A robot vacuum's roller needs a tunnel that guides dirt to the bin and carries the roller's drive. Datum: robot centre at floor level; x left, y aft, z up.

- Roller: 37 mm across, axis at y 30, z 18, from x −68.5 to 81.5; fitted from below.
- Drive: flat face at x −74, with an 18 mm collar reaching in 2.8 mm. Screw points (y, z): (6.5, 28.5) and (43, 52). Peak torque 0.12 N m.
- Drive motor: 27.7 mm across, axis at y 12, z 52.5, from x −74 to −28.
- Far bearing: a 12 mm square cap, x 84.2 to 91.2.
- Bin inlet: x −46 to 58, z 34 to 47, in a face at y 55.3; a compressed foam seal lies between.
- Chassis: floor top at z 13; screw bosses at z 17 at (−12, 1), (80, 1), (±103, 50).
- Guard barbs rise to z 15.5 at x −40 and 53, y 6 to 8.
- Flame class V-0; 200,000 yearly.

The tunnel follows the roller at a radius of 20.5 mm, leaving 2 mm around the bristles. Behind the roller its roof climbs to the duct, so dirt thrown aft has a straight way into the 104 x 13 mm opening. The same slope passes behind the motor.

I mould it in PC-ABS V0 with 1.8 mm tunnel walls. The main pull leaves the underside open for the roller. One slide forms the drive face and its screw holes; another forms the duct.

The drive end has a slot for the 18 mm collar. At the far end, a pocket 12.4 mm wide guides the bearing cap and lets it drop out for cleaning. Four 2 mm thick arms reach the chassis bosses. Two blocks with 1.8 mm pilot holes hold the drive, and shallow pockets above the front edge clear the guard's barbs.

CAD program (build123d, mm):

```python
"""Roller housing."""

from math import acos, atan2, cos, degrees, dist, radians, sin, tan
from build123d import *

WALL = 2
DRAFT, DEEP_DRAFT = 1, 0.6  # every upright wall leans
FLOOR_TOP = 13
SMALL_PILOT = 1.8
SMALL_CLEAR = 2.5
ROLLER_Y = 30
ROLLER_Z = 18
TUNNEL_R, TUNNEL_LEFT, TUNNEL_RIGHT, TUNNEL_TOP = 20.5, 84.2, -72, 50.5
DUCT = (-46, 58, 34, 47)  # the opening into the bin (x, x, z, z)
ROLLER_LUGS, ROLLER_LUG_Z = [(-12, 1), (80, 1), (103, 50), (-103, 50)], 17
GUARD_TABS = (-40, 53)
DRIVE_X = -74
DRIVE_MOUNTS = [(23.5, 10.5), (-13, 34)]
SEAL_COLLAR = (18, 2.8)
CAP_X = 84.2
CAP = 12
CUT, KEEP = Mode.SUBTRACT, Mode.INTERSECT


def polar(radius, angle, about=(0, 0)):
    return about[0] + radius * cos(radians(angle)), about[1] + radius * sin(radians(angle))


def bearing(a, b):
    return degrees(atan2(b[1] - a[1], b[0] - a[0]))


def lean(height, draft=DEEP_DRAFT):
    return height * tan(radians(draft))


def disc(diameter, at=(0, 0)):
    with BuildSketch(mode=Mode.PRIVATE) as sketch:
        with Locations(at):
            Circle(diameter / 2)
    return sketch.sketch


def discs(diameter, points):
    return [disc(diameter, at) for at in points]


def rect(x0, x1, y0, y1, corner=0):
    with BuildSketch(mode=Mode.PRIVATE) as sketch:
        with Locations(((x0 + x1) / 2, (y0 + y1) / 2)):
            Rectangle(abs(x1 - x0), abs(y1 - y0))
        if corner:
            fillet(sketch.vertices(), corner)
    return sketch.sketch


def outline(*corners):
    """A polygon; a corner's third number is its radius."""
    with BuildSketch(mode=Mode.PRIVATE) as sketch:
        Polygon(*[corner[:2] for corner in corners], align=None)
        for corner in corners:
            if len(corner) > 2:
                fillet(sketch.vertices().sort_by_distance((*corner[:2], 0))[0], corner[2])
    return sketch.sketch


def belt(circles, grow=0):
    """The outline of a belt that runs anticlockwise round circles (x, y, radius), moved outward by grow."""
    circles = [(x, y, radius + grow) for x, y, radius in circles]
    normals = [bearing(a, b) - degrees(acos((a[2] - b[2]) / dist(a[:2], b[:2]))) for a, b in zip(circles, circles[1:] + circles[:1])]
    with BuildSketch(mode=Mode.PRIVATE) as sketch:
        with BuildLine():
            for k, (*centre, radius) in enumerate(circles):
                start, end, following = normals[k - 1], normals[k], circles[(k + 1) % len(circles)]
                sweep = (end - start) % 360 - 360 * (radius < 0)
                ThreePointArc(*[polar(radius, start + sweep * part, centre) for part in (0, 0.5, 1)])
                Line(polar(radius, end, centre), polar(following[2], end, following))
        make_face()
    return sketch.sketch


def link(a, b, width):
    return belt([(*a, width / 2), (*b, width / 2)])


def both(sketch):
    return [sketch, sketch.mirror(Plane.YZ)]


def drafted(sketch, start, end, draft=None):
    """Extrusions from one level to another that narrow by their draft; those to 3 mm have none."""
    height = abs(end - start)
    if draft is None:
        draft = 0 if height < 3.01 else DRAFT if height < 20 else DEEP_DRAFT
    solids = []
    for face in [face for each in (sketch if isinstance(sketch, list) else [sketch]) for face in each.faces()]:
        solid = Solid.extrude(face.translate((0, 0, start)), (0, 0, end - start))
        if draft:
            walls = [wall for wall in solid.faces() if abs(wall.normal_at().Z) < 0.5]
            solid = solid.draft(walls, Plane((0, 0, start), z_dir=(0, 0, end - start)), draft)
        solids.append(solid)
    return solids


def pad(sketch, start, end, draft=None, mode=Mode.ADD, on=Plane.XY):
    add([solid.moved(on.location) for solid in drafted(sketch, start, end, draft)], mode=mode)


def pocket(sketch, start, end, draft=None, on=Plane.XY):
    pad(sketch, start, end, draft, CUT, on)


def holes(diameter, points, start, end, on=Plane.XY):
    pad(discs(diameter, points), start, end, 0, CUT, on)


REAR = Plane((0, 0, 0), x_dir=(1, 0, 0), z_dir=(0, -1, 0))  # sketch in x and z; its levels are -y


def tunnel(grow):
    """The section of the roller's tunnel in y and z."""
    radius, top = TUNNEL_R + grow, TUNNEL_TOP + grow
    return outline((ROLLER_Y - radius - 0.2, FLOOR_TOP), (ROLLER_Y + radius + 0.7, FLOOR_TOP), (ROLLER_Y + radius + 0.7 - lean(top - FLOOR_TOP), top), (ROLLER_Y + radius - 5 - grow * 1.3, top),
                   (ROLLER_Y + 2 - grow * 0.3, ROLLER_Z + radius), (ROLLER_Y - radius + 0.1, ROLLER_Z + radius, radius - 0.5))


mounts = [(ROLLER_Y - u, ROLLER_Z + v) for u, v in DRIVE_MOUNTS]
with BuildPart(mode=Mode.PRIVATE) as room:
    pad(tunnel(0), TUNNEL_RIGHT - 1, TUNNEL_LEFT + 1, 0, on=Plane.YZ)
    pad(rect(TUNNEL_RIGHT, TUNNEL_LEFT, 0, 60), FLOOR_TOP, 60, mode=KEEP)
    pad(rect(TUNNEL_LEFT - 1, CAP_X + 7.3, ROLLER_Y - CAP / 2 - 0.2, ROLLER_Y + CAP / 2 + 0.2), FLOOR_TOP, ROLLER_Z + CAP / 2 + 0.05, 0.5)
    half = SEAL_COLLAR[0] / 2 + 0.2
    pad(outline((ROLLER_Y - half - 0.2, FLOOR_TOP), (ROLLER_Y + half + 0.2, FLOOR_TOP), (ROLLER_Y + half, ROLLER_Z + half, half - 0.5), (ROLLER_Y - half, ROLLER_Z + half, half - 0.5)),
        DRIVE_X - 1, TUNNEL_RIGHT + 1, 0, on=Plane.YZ)
    pad([rect(x - 7, x + 7, 5, 11) for x in GUARD_TABS], FLOOR_TOP, FLOOR_TOP + 2.6)
with BuildPart() as part:
    pad(tunnel(1.8), DRIVE_X, TUNNEL_LEFT + 3, 0, on=Plane.YZ)
    pad(rect(DRIVE_X - 5, TUNNEL_LEFT + 1.8, 0, 60), FLOOR_TOP, 60, mode=KEEP)
    pad(rect(TUNNEL_LEFT, CAP_X + 9.1, ROLLER_Y - CAP / 2 - 2, ROLLER_Y + CAP / 2 + 2), FLOOR_TOP, ROLLER_Z + CAP / 2 + 1.9)
    for x in (-15, 37):
        pad(rect(x - 0.7, x + 0.7, ROLLER_Y - 4, ROLLER_Y + 17), ROLLER_Z + 20, TUNNEL_TOP)
    for (y, z), foot in zip(mounts, (FLOOR_TOP, 44)):
        pad(rect(DRIVE_X - 0.4, DRIVE_X + 4.6, y - 2.8, y + 4), foot, z + 2.8)
    pocket(rect(DRIVE_X - 1, DRIVE_X, 0, 60), FLOOR_TOP, 60, 0)
    arms = [link(lug, (lug[0], 10), 7) for lug in ROLLER_LUGS[:2]] + [link(lug, (lug[0] * 0.68, lug[1] - 0.5), 5.8) for lug in ROLLER_LUGS[2:]]
    pad(arms, ROLLER_LUG_Z, ROLLER_LUG_Z + WALL)
    pad(both(rect(70, 98.5, 48.8, 50.4)), ROLLER_LUG_Z + 1.5, ROLLER_LUG_Z + 7.5)
    add(room.part, mode=CUT)
    holes(SMALL_CLEAR, ROLLER_LUGS, ROLLER_LUG_Z - 1, ROLLER_LUG_Z + 3)
    holes(SMALL_PILOT, mounts, DRIVE_X - 1, DRIVE_X + 4.7, Plane.YZ)
    pocket(rect(*DUCT, 3), -ROLLER_Y - TUNNEL_R - 3, -ROLLER_Y - TUNNEL_R + 0.3, 0, REAR)

result = part.part
```
